- Closes a small electronics box at the back of a laboratory bench station; five a year.
- Datum: middle of the box's front edge, at the rim. x runs along the box, y to the back.
- The box is 128 x 74 mm outside. It has pilot holes for 2.9 mm tapping screws at x ±60, y 8 and 66.
- Three 5 mm cables leave upward at x -35, -12 and 11, all at y 10. Their rubber grommets suit a 9 mm hole in a 3 mm wall.
- A loose USB adapter, 18 mm wide, lies at x 44 from y 23 to 71, with its top 22 mm below the rim. It must not lift when its cable is pulled. A plug stands on it near y 31.
- Fuses and indicator lamps lie between x -47 and -5, y 26 and 54. They need air, and the lamps must be visible.
- Dry room, 25 °C.

The grommets fix the thickness at 3 mm, and the box fixes the outline and the four screw holes. What remains is to hold the adapter and let heat out.

A post of 8 x 16 mm reaches 22 mm down from the lid and ends on the adapter's top. It stands at y 48 to 64, behind the plug, so the adapter needs no screws of its own.

Six slots, each 2 mm wide and 28 mm long, lie 8 mm apart over the fuses and lamps. They let warm air rise and the lamps show, while the 6 mm bars between them keep the lid stiff.

The lid is printed in PLA on its outer face. The post then grows upward from the plate and nothing needs support. Three 9 mm holes take the grommets, so the cables leave together with the lid when it is opened.

CAD program (CadQuery, mm):

```python
"""Hub lid, outer face up. x and y as in the brief; z = 0 is the box's underside, 40 below the rim."""

import cadquery as cq

M3_HOLE = (3.4, 6.2)
HUB_W = 128
HUB_L = 74
HUB_H = 40
HUB_WALL = 3
HUB_END = 8
LID_T = 3
BOARD_AT = (-12, 37, 10)
BUS_PITCH = 11.5
BUS_Y = -27
BUS_SOCKETS = [((k - 2.5) * BUS_PITCH, BUS_Y) for k in range(6)]  # on the board in the box; the wires of each pair leave as one cable
BUS_ADAPTER, BUS_ADAPTER_X = (18, 48, 15), 44
LID_SCREWS = [(x * (HUB_W - HUB_END) / 2, y) for x in (-1, 1) for y in (8, HUB_L - 8)]
GROMMET_D = 9

LEAD_HOLES = [(BOARD_AT[0] + x + BUS_PITCH / 2, BOARD_AT[1] + y) for x, y in BUS_SOCKETS[::2]]

post_z = HUB_WALL + BUS_ADAPTER[2]
post = cq.Workplane("XY", origin=(BUS_ADAPTER_X, HUB_L - 26, post_z)).box(
    8, 16, HUB_H - post_z, centered=(True, False, False)
)  # holds the bus adapter down

result = (
    cq.Workplane("XY", origin=(0, 0, HUB_H))
    .box(HUB_W, HUB_L, LID_T, centered=(True, False, False))
    .union(post)
    .faces(">Z")
    .workplane(origin=(0, 0, 0))
    .pushPoints(LID_SCREWS)
    .hole(M3_HOLE[0], LID_T)
    .pushPoints(LEAD_HOLES)
    .hole(GROMMET_D, LID_T)
    .pushPoints([(x, 40) for x in (-46, -38, -30, -22, -14, -6)])  # vents over the fuses and the lamps
    .rect(2, 28)
    .cutBlind(-LID_T)
)
```
